- It covers an infrared lamp in the obstacle sensor of a toy quadcopter, and lets the light out.
- Lamp: 3 mm across, 940 nm, 50° beam, on the window's axis. Its tip is 1.65 mm behind the housing's outer face at the nearest.
- Housing: a raised round seat 5.2 mm across with a 3.2 mm hole through it.
- The lamp and its wiring should not be seen from outside.
- No load beyond a fingertip; outdoors in sun and dust.
- Three in each craft, 300,000 a year.

The light is infrared and the lamp should stay hidden, so I use polycarbonate with a dark tint that passes only infrared. It is moulded in a polished cavity, because a rough face would scatter the beam.

A 3 mm spigot drops into the 3.2 mm hole and centres the window. It is 1 mm long, which leaves at least 0.65 mm to the lamp's tip, and its end is chamfered to find the hole. The 4.4 mm shoulder sits on the seat with 0.4 mm to spare all round and gives the cement a flat ring outside the beam.

The front is a low dome, 1.1 mm high, with a 0.5 mm edge. The gate goes on that edge, where its mark is out of the light.

CAD program (FreeCAD, mm):

```python
"""Turret window."""

import FreeCAD as App
import Part
from FreeCAD import Vector

THIN = 1.0
WINDOW_D = 4.4
WINDOW_SPIGOT = 3
WINDOW_RISE = 1.1

d = WINDOW_D
spigot = WINDOW_SPIGOT
rise = WINDOW_RISE

# domed rim, 0.5 high at its edge
drop = rise - 0.5
dome_r = ((d / 2) ** 2 + drop ** 2) / (2 * drop)
dome = Part.makeSphere(dome_r, Vector(0, 0, rise - dome_r))
rim = Part.makeCylinder(d / 2, rise + 1).common(dome)

# spigot with a tapered tip
stem = Part.makeCylinder(spigot / 2, 0.7, Vector(0, 0, -0.7))
tip = Part.makeCone(spigot / 2 - 0.25, spigot / 2, THIN - 0.7, Vector(0, 0, -THIN))

lens = rim.multiFuse([stem, tip]).removeSplitter()

result = lens
Part.show(result)
```
